Two rods in a prosthetic knee push a loose steel cross pin down as the knee bends. Your piece passes that push to a coil spring, and guides it.

All heights are from the pin's axis. The pin is 4.9 mm in diameter and lies square across the guide, a 15 mm aluminium bore. With the leg straight, the bore's upper end is 24.3 mm below the pin. The stroke is 17.7 mm when the leg swings, and 19.3 mm when the knee bends under the wearer's weight, which also lowers its axis; at the end of that full stroke the bore's lower end is 46.9 mm below the pin.

The spring is 11.3 mm outside and pushes up with 50 N at the start and 108 N at full stroke, when it is 63.3 and 43.9 mm long. Its lower seat is 68.3 mm below the pin on the straight leg. The rods lean by 15° on the straight leg and by up to 16.5° under the wearer's weight, so they also push sideways.

It runs once a step, unlubricated, with some water about. Quantity: 3,000 a year.

It has to slide dry on aluminium, so acetal is the natural choice: low friction, hardly any swelling and easy to turn.

The body is 14.75 mm in diameter, with 0.25 mm of play, and 50 mm long. It reaches 46 mm below the pin, so at full stroke its end stays 0.9 mm inside the bore; a body 2 mm longer would come 1.1 mm out. On the straight leg almost 22 mm of it is in the guide, to resist the side push of about 50 N x tan 15° = 13 N. Under the wearer's weight the push peaks in mid-stroke at about 81 N x tan 14° = 20 N, with 32 mm in the guide.

The spring goes up into a 12 mm pocket, 41 mm deep, so that most of its length lies inside the carrier. That leaves a 1.4 mm wall and a 2.5 mm floor under the pin, or 1.35 mm where the cross hole passes. The spring's coil bends this floor up on both sides of the pin. Even if only the 9 mm of floor beside the cross hole carried it, the stress would be 54 N x 3.1 mm / (9 x 2.5² / 6 mm³) = 18 MPa, and acetal stands about 25 MPa over millions of steps.

The pin drops into an open saddle 5 mm wide, where the spring holds it, so no fastener is needed. A 3 mm cross hole at the pocket's top lets air and water escape as the carrier moves.

The part in OpenSCAD (millimetres):

```openscad
// Spring carrier. z = 0 is its lower end; the cross pin's axis lies along x, at z = CARRIER_L - CARRIER_ABOVE = 46.

$fn = 96;

eps = 0.01;
LEAD = 0.4;  // lead-in chamfer
SLEEVE_BORE = 15;
CARRIER_VENT = 3;
CARRIER_PLAY = 0.25;
CROSS_PIN_D = 4.9;
SADDLE_W = 5;
CARRIER_L = 50;  // the lower end stays in the guide at full stroke
CARRIER_ABOVE = 4;
CARRIER_BORE = 12;
CARRIER_POCKET = 41;
SADDLE_Z = CARRIER_L - CARRIER_ABOVE - CROSS_PIN_D / 2;

module carrier_blank() {
    r = (SLEEVE_BORE - CARRIER_PLAY) / 2;
    difference() {
        rotate_extrude()
            polygon([
                [0, 0], [r - LEAD, 0], [r, LEAD],
                [r, CARRIER_L - 1], [r - 1, CARRIER_L], [0, CARRIER_L]
            ]);
        translate([0, 0, -eps])
            cylinder(d = CARRIER_BORE, h = CARRIER_POCKET + eps);
    }
}

// saddle for the cross pin
module saddle() {
    rotate([90, 0, 90])
        linear_extrude(height = 20, center = true)
            hull()
                for (y = [SADDLE_Z + SADDLE_W / 2, CARRIER_L + SADDLE_W])
                    translate([0, y]) circle(d = SADDLE_W);
}

module breather() {
    translate([0, SLEEVE_BORE / 2, CARRIER_POCKET - 0.3])
        rotate([90, 0, 0])
            cylinder(d = CARRIER_VENT, h = SLEEVE_BORE);
}

difference() {
    carrier_blank();
    saddle();
    breather();
}
```
